For an exercise in path programming, pupils guide a pen held by a robot over a curved surface. Design the body that has this surface.

- It sits on a flat plate 9.53 mm thick with two 5.5 mm holes, 160 mm apart, open from below.
- Free area on the plate: 240 mm along the line of the holes, 80 mm across.
- The pen's tip is sprung and gives 5 mm. The surface must rise by at least 10 mm, so that a path programmed flat fails.
- Nothing may stand up on the surface where the pen runs.
- Beginners will run the pen into it.
- 120 a year.

The surface is part of a cylinder, so a pupil can work out the path with one radius. The block is 220 × 60 mm. Its top climbs from 6 mm at the long edges to 18 mm along the middle, a rise of 12 mm, more than twice what the pen's spring takes up. The radius follows: (30² + 12²) / (2 × 12) = 43.5 mm.

I mill it from acetal bar. The plastic is softer than a metal pen, so a wrong move marks the block first, and the pen slides well on it. The crown is roughed in steps and finished with a ball mill.

Two M5 threads, 12 mm deep, come up from below on the centre line, where the block is thickest. With tap run-out and drill point they end nearly 3 mm under the surface, so the pen meets no screw.

The part in build123d (millimetres):

```python
"""Curved block. The crowned face for tracing on a curve."""

import math
from types import SimpleNamespace as Sizes
from build123d import *

HUMP = (220, 60, 18)
HUMP_SCREWS = 160
WAYS = {"+X": Vector(1, 0, 0), "-X": Vector(-1, 0, 0), "+Y": Vector(0, 1, 0), "-Y": Vector(0, -1, 0), "+Z": Vector(0, 0, 1), "-Z": Vector(0, 0, -1)}
PITCH = {2.5: 0.45, 3: 0.5, 4: 0.7, 5: 0.8, 6: 1, 8: 1.25, 10: 1.5, 12: 1.75, 16: 2}
TAP_DRILL = {3: 2.5, 4: 3.3, 5: 4.2, 6: 5, 8: 6.8, 10: 8.5, 12: 10.2, 16: 14}
DRILL_POINT = 0.5 / math.tan(math.radians(70))
CENTRE = (0, 0)
FAR = 600
FEATURES = []           # what machined() cuts, in order: here the two threads; nothing below reads it


def spot(way, level, p=CENTRE):
    return Vector({"X": (level, *p), "Y": (p[0], level, p[1]), "Z": (*p, level)}[way[1]])


def seat(way, level, p=CENTRE, turn=0):
    """A place on a face, with its Z looking out along way."""
    return Plane(spot(way, level, p), x_dir=(0, 1, 0) if way[1] == "X" else (1, 0, 0), z_dir=WAYS[way]).location * Rot(0, 0, turn)


def grid(wide, high, about=CENTRE):
    return [(about[0] + a * wide / 2, about[1] + b * high / 2) for a in (-1, 1) for b in (-1, 1)]


def outline(points, radius=0):
    """A flat face through points; a third number is that corner's own radius."""
    face = Face(Wire.make_polygon([(p[0], p[1], 0) for p in points]))
    for p in points:
        if r := p[2] if len(p) > 2 else radius:
            face = face.fillet_2d(r, [min(face.vertices(), key=lambda v: math.hypot(v.X - p[0], v.Y - p[1]))])
    return face


def oblong(wide, high, radius=0, about=CENTRE):
    a, b, c, d = grid(wide, high, about)
    return outline([a, c, d, b], radius)


def disc(d, about=CENTRE):
    return Face(Wire.make_circle(d / 2, Plane((*about, 0))))


def prism(axis, face, start, end):
    """A flat face drawn out along X, Y or Z."""
    plane = {"X": Plane.YZ, "Y": Plane.XZ, "Z": Plane.XY}[axis]
    return Solid.extrude(Pos(spot("+" + axis, start)) * (plane * face), WAYS["+" + axis] * (end - start))


def rod(axis, d, start, end, about=CENTRE):
    return prism(axis, disc(d, about), start, end)


def turned(profile):
    """A profile of (radius, height) turned about Z."""
    points = [p for p, q in zip(profile, profile[1:] + profile[:1]) if math.dist(p, q) > 1e-6]
    return Solid.revolve(Face(Wire.make_polygon([(r, 0, z) for r, z in points])), 360, Axis.Z)


def remove(*solids):
    add(list(solids), mode=Mode.SUBTRACT)


def keep(solid):
    add(solid, mode=Mode.INTERSECT)


def machined(kind, way, level, solids, **sizes):
    FEATURES.append(Sizes(kind=kind, way=way, level=level, solids=solids, **sizes))
    remove(*solids)


def tapped(way, level, points, m, depth, through=False, above=0):
    """Metric coarse threads; a blind one is drilled three pitches deeper."""
    core, deep = TAP_DRILL[m], depth + 3 * PITCH[m]
    end = [(0, -depth)] if through else [(core / 2, -depth), (core / 2, -deep), (0, -deep - core * DRILL_POINT)]
    cutter = turned([(0, above), (m / 2, above), (m / 2, -depth), *end])
    machined("tap", way, level, [seat(way, level, p) * cutter for p in points], points=points, d=m, depth=depth, through=through, above=above)


def plate(face, thickness):
    extrude(face, thickness, dir=(0, 0, 1))


HUMP_EDGE = 6
HUMP_RADIUS = ((HUMP[1] / 2) ** 2 + (HUMP[2] - HUMP_EDGE) ** 2) / (2 * (HUMP[2] - HUMP_EDGE))


def hump_outline():
    return oblong(*HUMP[:2], 3)


with BuildPart() as piece:
    plate(hump_outline(), HUMP[2] + 1)
    keep(rod("X", 2 * HUMP_RADIUS, -FAR, FAR, (0, HUMP[2] - HUMP_RADIUS)))
    tapped("-Z", 0, [(s * HUMP_SCREWS / 2, 0) for s in (-1, 1)], 5, 12)

result = piece.part
```
